A hand pump is worked by a removable handle. This part receives the handle and passes its force to a rocking lever. The datum is the plunger's pin in that lever, with distances along the handle.

- The lever is a 6 mm steel plate, reaching from 9 mm on the hand's side of the pin to 39 mm beyond it. The part is welded along its straight upper edge, and the welds end short of 32 mm beyond the pin, to leave room for the stops named below.
- The handle is a 22 mm tube with a coat of paint. It is pushed in and pulled out by hand, and must always stop at the same depth.
- The hand pushes with 300 N, 397 mm from the pin.
- At the top of each stroke, two stops strike the part's underside between 32 and 40 mm beyond the pin. They will be shaped to suit it.
- Oil and dirt are usual.
- Yearly number: 2,000.

The part is a blind tube turned from S355 bar, which welds readily to the lever. It is 28 mm outside with a 23 mm bore, so a painted 22 mm handle still goes in easily.

The bore is 69 mm deep, three times the handle's diameter, which keeps the handle from wobbling. Its closed end, 5 mm thick, sets the depth.

The length of 74 mm lets the socket start 32 mm on the hand's side of the pin and end 42 mm beyond it. The full diameter runs to 40 mm, so the stops land on a plain round surface.

Bending is worst near the pin: 300 N x 397 mm / 1,174 mm³ = 101 MPa, which the 2.5 mm wall takes easily.

The bore is drilled to 62 mm at its full diameter, as the drill's point reaches 6.9 mm further and would break through the closed end from 69 mm. A flat-bottomed drill then takes it to 69 mm. The piece is parted off; the closed end is then faced and chamfered by 2 mm. Painting follows welding.

The part in CadQuery (millimetres):

```python
"""Socket. The handle bottoms on the closed end.

z runs from the open mouth to the closed end; the plunger's pin is at z = 32.
"""

import cadquery as cq

SOCKET_D = 28
SOCKET_BORE = 23
SOCKET_LEN = 74
HANDLE_IN = 69
SOCKET_CHAMFER = 2

result = (
    cq.Workplane("XY")
    .circle(SOCKET_D / 2)
    .extrude(SOCKET_LEN)
    .faces(">Z")
    .edges()
    .chamfer(SOCKET_CHAMFER)
    .cut(cq.Workplane("XY").circle(SOCKET_BORE / 2).extrude(HANDLE_IN))
)
```
